The operator's finger opens and closes a remote gripper with this lever. It sits on a drive's horn and turns the thumb's lever equally the other way, 0 to 90°. Datum: the horn's axis and face; closed, the lever hangs along -y; z points away from the drive, mm.

- Horn: Ø20, eight M2 threads, 3 deep, on Ø16; centre screw head Ø6.9, 1.65 high.
- Thumb lever: axis at x 22, 22 teeth of module 1, 25° stub form, 7 wide from z 0. Closed, its inner edge is at x 13 and the middle of a tooth gap faces the horn's axis. The finger lever opens toward -x.
- Grip housing: front at z -0.5, down to y -15. Lower down, the handle's front is about 14 behind the horn's face.
- Finger: up to 20 thick, about 60 below the axis.

The drive is limited to 1 N m. Dry indoor use, bare hands. 300 a year.

Equal and opposite motion on 22 mm centres means equal gears, so the lever carries its own sector of a 22-tooth, module 1 gear. The teeth cover only the upper side, which is all that 90° of travel uses. At 1 N m they carry 1,000 / 11 = 91 N over 7 mm of width.

I print it in PETG, flat on its front, with five walls so that the teeth come out solid.

Eight M2 x 10 screws pass through the 7 mm plate and fill the horn's 3 mm of thread. A Ø10 hole clears the centre screw. Between a screw hole and the nearest tooth root only 0.7 mm is left, the lever's weak spot.

The bar is 18 mm wide, which leaves 4 mm to the thumb lever when closed. The finger hole is Ø21.5, 59.5 mm below the axis and 3.5 mm to the outside. The ring is cut flat on its inner side. A collar behind it, 2.5 mm long, widens the bearing for the finger.

The model, in OpenSCAD:

```openscad
// Finger lever.

$fn = 96;
eps = 0.01;

TIP_CLEAR = 0.02;  // taken off the tips of the teeth
HORN_PCD = 16;
HORN_HOLE = 2.4;
SLIDE_W = 10;
// stub teeth with round roots
SECTOR_M = 1;
SECTOR_TEETH = 22;
SECTOR_PRESSURE = 25;
SECTOR_THINNER = 0.08;
SECTOR_DEPTH = 0.85;
LEVER_T = 7;
LEVER_W = 18;
LEVER_L = 59.5;
LEVER_EDGE = 0.6;
LEVER_FILLET = 6;
// ring and finger hole, and how far out of the lever's line each lies
RING_R = 18.5;
RING_OUT = 1.5;
EYE_D = 21.5;
EYE_OUT = 3.5;
EYE_EDGE = 0.5;
THIMBLE_D = 26;
THIMBLE_TAPER = 3;
FINGER_THIMBLE = 2.5;

function polar(r, angle) = r * [cos(angle), sin(angle)];

function involute(angle) = tan(angle) * 180 / PI - angle;

// Points of the arc from a through b to c, without c itself.
function arc(a, b, c, steps = 8) =
    let (
        u = b - a,
        v = c - a,
        d = 2 * cross(u, v),
        to_centre = [v.y * (u * u) - u.y * (v * v), u.x * (v * v) - v.x * (u * u)] / d,
        r = norm(to_centre),
        start = atan2(-to_centre.y, -to_centre.x),
        sweep = sign(d) * 2 * asin(norm(v) / (2 * r))
    )
    [for (i = [0 : steps - 1]) a + to_centre + polar(r, start + sweep * i / steps)];

// [radius, half the tooth's angle] at the foot, middle and tip of the involute.
function flank(m, teeth, pressure, thinner, depth) =
    let (
        pitch = m * teeth / 2,
        base = pitch * cos(pressure),
        toe = pitch - m * depth,
        tip = pitch + m * depth - TIP_CLEAR,
        half = (m * PI / 2 - thinner) / (2 * pitch) * 180 / PI + involute(pressure)
    )
    [for (r = [toe, (toe + tip) / 2, tip]) [r, half - involute(acos(base / r))]];

// A spur gear's outline, with a tooth on x and fully rounded roots.
module toothed(m, teeth, pressure, thinner, depth) {
    points = flank(m, teeth, pressure, thinner, depth);
    toe = points[0];
    middle = points[1];
    tip = points[2];
    pitch_angle = 360 / teeth;

    polygon([
        for (k = [0 : teeth - 1])
            let (a = k * pitch_angle)
            each concat(
                arc(polar(toe[0], a - toe[1]), polar(middle[0], a - middle[1]), polar(tip[0], a - tip[1])),
                [polar(tip[0], a - tip[1])],
                arc(polar(tip[0], a + tip[1]), polar(middle[0], a + middle[1]), polar(toe[0], a + toe[1])),
                arc(polar(toe[0], a + toe[1]),
                    polar(toe[0] - m / 4, a + pitch_angle / 2),
                    polar(toe[0], a + pitch_angle - toe[1]))
            )
    ]);
}

// A convex outline as a plate with chamfered edges.
module chamfered_plate() {
    hull() {
        linear_extrude(LEVER_T) offset(delta = -LEVER_EDGE) children();
        translate([0, 0, LEVER_EDGE])
            linear_extrude(LEVER_T - 2 * LEVER_EDGE) children();
    }
}

// Cutter for a hole from z0 to z1 with both rims chamfered.
module chamfered_hole(r, z0, z1, edge) {
    rotate_extrude()
        polygon([
            [0, z0 - eps], [r + edge + eps, z0 - eps], [r, z0 + edge],
            [r, z1 - edge], [r + edge + eps, z1 + eps], [0, z1 + eps]
        ]);
}

// The ring, cut flush with the bar's inner side and rounded there.
module ring_outline(out) {
    offset(r = LEVER_FILLET) offset(delta = -LEVER_FILLET)
        difference() {
            translate([out * RING_OUT, -LEVER_L]) circle(RING_R);
            translate([-out * LEVER_W, -LEVER_L])
                square([LEVER_W, 3 * RING_R], center = true);
        }
}

// Fills the corner between the bar's outer side and the ring.
module web(out) {
    x = LEVER_W / 2 + LEVER_FILLET;
    y = -LEVER_L + sqrt(pow(RING_R + LEVER_FILLET, 2) - pow(x - RING_OUT, 2));

    difference() {
        linear_extrude(LEVER_T)
            polygon([[out * x, y], [0, y], [out * RING_OUT, -LEVER_L]]);
        translate([out * x, y, 0])
            chamfered_hole(LEVER_FILLET, 0, LEVER_T, LEVER_EDGE);
    }
}

module sector() {
    linear_extrude(LEVER_T)
        difference() {
            toothed(SECTOR_M, SECTOR_TEETH, SECTOR_PRESSURE, SECTOR_THINNER, SECTOR_DEPTH);
            translate([-1.5 * LEVER_W, -PI * SECTOR_M * 0.5 - LEVER_W])
                square([3 * LEVER_W, LEVER_W]);
        }
}

// A gear sector and a ring on a bar that hangs along -y; out is the way to its own side of the grip.
module lever(out, thimble) {
    difference() {
        union() {
            chamfered_plate()
                translate([-LEVER_W / 2, -LEVER_L]) square([LEVER_W, LEVER_L]);
            chamfered_plate() ring_outline(out);
            web(out);
            sector();
            translate([out * (EYE_OUT + 1), -LEVER_L, -thimble])
                cylinder(
                    h = thimble + 1,
                    r1 = THIMBLE_D / 2 + (thimble + 1) * tan(THIMBLE_TAPER),
                    r2 = THIMBLE_D / 2
                );
        }
        translate([out * EYE_OUT, -LEVER_L, 0])
            chamfered_hole(EYE_D / 2, -thimble, LEVER_T, EYE_EDGE);
    }
}

difference() {
    lever(-1, FINGER_THIMBLE);
    translate([0, 0, -eps]) cylinder(h = LEVER_T + 2 * eps, d = SLIDE_W);
    for (a = [0 : 45 : 315])
        rotate([0, 0, a])
            translate([HORN_PCD / 2, 0, -eps])
                cylinder(h = LEVER_T + 2 * eps, d = HORN_HOLE);
}
```
